The small computer that manages a network switch gives off 25 W through a flat aluminium heat spreader. It needs a heat sink on top.

- Datum: the middle of the spreader's top face.
- Spreader: 55 mm across the air stream, 84 mm along it. Stay within this outline.
- Four M2.5 screws pass down through the sink and the computer into standoffs, at 23.5 mm to each side and 38 mm fore and aft. Their heads are 5 mm across and need a driver from above.
- Air passes along the 84 mm side at about 4 m/s.
- The spreader may run 40 C hotter than that air.
- 2,000 a year.

Air in one direction and a constant section suit an extrusion: aluminium 6063-T6, sawn to 84 mm, drilled and anodised.

The base is 55 mm wide and 3 mm thick. Seven fins stand on it at 6 mm pitch, to 30 mm overall. They taper from 2.3 to about 1.35 mm, which keeps the extrusion die's tongues stout. Both faces of seven fins, 27 mm high and 84 mm long, give 0.032 m2. At an estimated 27 W/m2K, 25 W then needs about 29 C, inside the 40 C allowed; this is still to be tested.

The fins stop 19.2 mm from the middle, though the base runs on to 27.5 mm. That leaves a flat margin on each side for the 2.7 mm holes, where the screw heads sit clear of the fins and a driver reaches them straight from above.

The model, in FreeCAD:

```python
"""Control heat sink."""

import math

import FreeCAD as App
import Part
from FreeCAD import Vector

SIDES = (-1, 1)
CONTROL = (55, 84, 18)
CONTROL_HOLE = 2.7
SINK_BASE, SINK_PITCH = 3, 6
CONTROL_SINK = (*CONTROL[:2], 30, 7)
CONTROL_HOLES = [(s * 23.5, t * 38) for s in SIDES for t in SIDES]


def extruded_sink(width, length, height, fins):
    base = Part.makeBox(width, length, SINK_BASE, Vector(-width / 2, -length / 2, 0))
    foot = 2.4 / 2
    tip = foot - height / math.tan(math.radians(89))
    blades = []
    for i in range(fins):
        x = (i - (fins - 1) / 2) * SINK_PITCH
        corners = [(x - foot, 0), (x + foot, 0), (x + tip, height), (x - tip, height)]
        points = [Vector(px, -length / 2, pz) for px, pz in corners]
        section = Part.Face(Part.makePolygon(points + points[:1]))
        blades.append(section.extrude(Vector(0, length, 0)))
    return base.multiFuse(blades).removeSplitter()


holes = [
    Part.makeCylinder(CONTROL_HOLE / 2, SINK_BASE, Vector(x, y, 0)) for x, y in CONTROL_HOLES
]
sink = extruded_sink(*CONTROL_SINK).cut(holes)

result = sink
Part.show(result)
```
